Inside a gantry's beam, a slider rides at 1.5 m/s on four rail blocks and carries a lift outside. Zero is the middle of the blocks' top plane, in mm. Blocks sit at 30 across and 70 along, each with M4 threads on a 26 square, 5 deep. A 20 wide toothed belt of 5 pitch must be held teeth down at height 6.3, under a plate 42 x 104 with M5 screws at (16, 21). The lift's saddle lies at height 55, with M5 screws at (53, 72). A fixed lid, 92 wide, hangs between heights 24.5 and 46.5; the beam's walls are 61.5 out. The saddle brings up to 140 N m across the beam, and the belt pulls 720 N. Buffers 20 across meet the ends at 49 out, 10 up. A side switch, its face 59 out and 15 up, must stay covered for 120 of travel. 200 a year.

The load has to pass round the fixed lid, so the slider is a trough: a floor on the blocks, and two cheeks that rise through the gaps beside the lid. It is milled from one 6061 block and anodised.

The cheeks are 10 thick and reach 58 out. That leaves 2 to the lid, 3.5 to the beam's wall and 1 to the switch. The 140 N m put about 1.3 kN on each cheek, shared by two M5 screws in its top. The buffers strike the ends of the cheeks and the floor, which back only two thirds of each buffer's face; the rest hangs over the open trough.

The floor is 6.3 thick, which puts the belt at its height. Grooves of 5 pitch and 3.4 depth take the teeth and leave 2.9 below. M4 x 12 screws would bottom in the blocks' 5 mm threads, so each gets a 0.8 washer.

At 186 long it holds the outermost screws, at 83, with 10 to spare, and keeps the switch covered.

CAD program (CadQuery, mm):

```python
"""X slider."""

import cadquery as cq

SIDES = (-1, 1)
CLEAR = {3: 3.4, 4: 4.5, 5: 5.5, 6: 6.6, 8: 9, 12: 13}
AXLE_W = 58
BLOCK_TOP = 75
BELT_PITCH = 5
PULLEY_D = 46.6
BELT_W = 20
BELT_BED = AXLE_W + PULLEY_D / 2
TOOTH_W = 4
TOOTH_H = 3.4
Y_BLOCK_V = 39
CHEEK_T = 10
RAILS = {20: (20, 17.5, 5, 9), 15: (15, 15, 4, 9.7)}
BLOCKS = {20: (44, 78, 30, 16, 18), 15: (34, 62, 28, 13, 13)}
X_RAIL_U = 30
X_BLOCK_V = 70
X_SLIDER = (116, 186, 130)
SADDLE_SCREW_X = 72


def holes(d, depth, points, z=0):
    return cq.Workplane("XY", origin=(0, 0, z)).pushPoints(points).circle(d / 2).extrude(depth)


def about(size, middle=0):
    return middle - size / 2, middle + size / 2


def corners(a, b):
    return [(i * a, j * b) for i in SIDES for j in SIDES]


CLAMP_SCREWS = corners(BLOCKS[20][3], Y_BLOCK_V - BLOCKS[20][4])


def tooth_grooves(length):
    """The 60 degree grooves that take the teeth of an HTD 5M belt."""
    return (
        cq.Workplane("XY", origin=(0, 0, BELT_BED - BLOCK_TOP))
        .rarray(1, BELT_PITCH, 1, length // BELT_PITCH)
        .slot2D(BELT_W + TOOTH_W, TOOTH_W)
        .extrude(-TOOTH_H, taper=30)
    )


def slider(size, rail, rails_u, block_v, top_v):
    """A trough on the rail blocks: the belt is clamped to its floor, and its cheeks rise past the cover."""
    width, length, top = size[0], size[1], size[2] - BLOCK_TOP
    floor = BELT_BED - BLOCK_TOP
    trough = (
        cq.Workplane("XY", origin=(0, 0, floor))
        .rect(width - 2 * CHEEK_T, length)
        .extrude(top - floor)
    )
    return (
        cq.Workplane("XY")
        .rect(width, length)
        .extrude(top)
        .cut(trough)
        .cut(holes(CLEAR[RAILS[rail][2]], floor, block_screws(rail, rails_u, about(2 * block_v))))
        .cut(tooth_grooves(length))
        .cut(holes(5, -16, corners((width - CHEEK_T) / 2, top_v), top))
    )


def block_screws(rail, across, along):
    return [(u + a, v + b) for u in across for v in along for a, b in corners(*BLOCKS[rail][3:])]


result = slider(X_SLIDER, 15, about(2 * X_RAIL_U), X_BLOCK_V, SADDLE_SCREW_X).cut(
    holes(5, BELT_BED - BLOCK_TOP, CLAMP_SCREWS)
)
```
